One small camera lens a year needs its bare thread covered, with something to grip while focusing. The barrel is M12 × 0.5. Between the lens's head, 13.5 mm across, and the lock ring, 14 mm across, 11.5 mm of thread lie open once the lens is in focus. The part must turn with the lens, stay on without glue or tools, and leave the ring free to be loosened and the lens free to be screwed in a little. It can be slipped on from the thread's end before the lens goes into its holder. It carries no load beyond the fingers' twist.

To turn with the lens and yet need no fastening, the sleeve grips by its own spring. It is a slit ring with a bore of 11.3 mm that opens to 12 mm on the barrel. With a wall of 1.45 mm that bends the plastic by roughly 0.6%, which PETG stands. The slit is 4.5 mm wide as printed and opens to about 6.5 mm on the barrel, so a strip of thread, about a sixth of the way round, stays bare. The thread was to be covered, so the part as drawn misses that need, and a slit printed 1 mm wide would still leave about 3 mm open. The sleeve must become a closed ring, printed in a rubbery filament (TPU) with a bore of 11.7 mm: it stretches by 2.6% over the barrel and grips without a slit.

At 10.6 mm long it sits up against the lens's head and leaves 0.9 mm above the lock ring, so the ring can be loosened and the lens screwed in further. The outside is 14.2 mm as printed and about 14.9 mm on the barrel, more than the head, so the fingers hold the sleeve and not the glass end.

The section is the same from end to end. It prints in filament standing on one end, without supports, and the layers then run round the ring, in the direction in which it is bent.

The part in build123d (millimetres):

```python
"""Lens sleeve."""

from build123d import *

CUT = Mode.SUBTRACT
SLEEVE_D, SLEEVE_BORE, SLEEVE_L, SLEEVE_SLIT = 14.2, 11.3, 10.6, 4.5  # the bore is drawn as printed and springs open on the barrel

# It clips round the barrel under the lens's head, clear of the lock ring, and turns with the lens
with BuildPart() as sleeve:
    with BuildSketch():
        Circle(SLEEVE_D / 2)
        Circle(SLEEVE_BORE / 2, mode=CUT)
        Rectangle(SLEEVE_SLIT, SLEEVE_D, align=(Align.CENTER, Align.MIN), mode=CUT)
    extrude(amount=SLEEVE_L)

result = sleeve.part
```
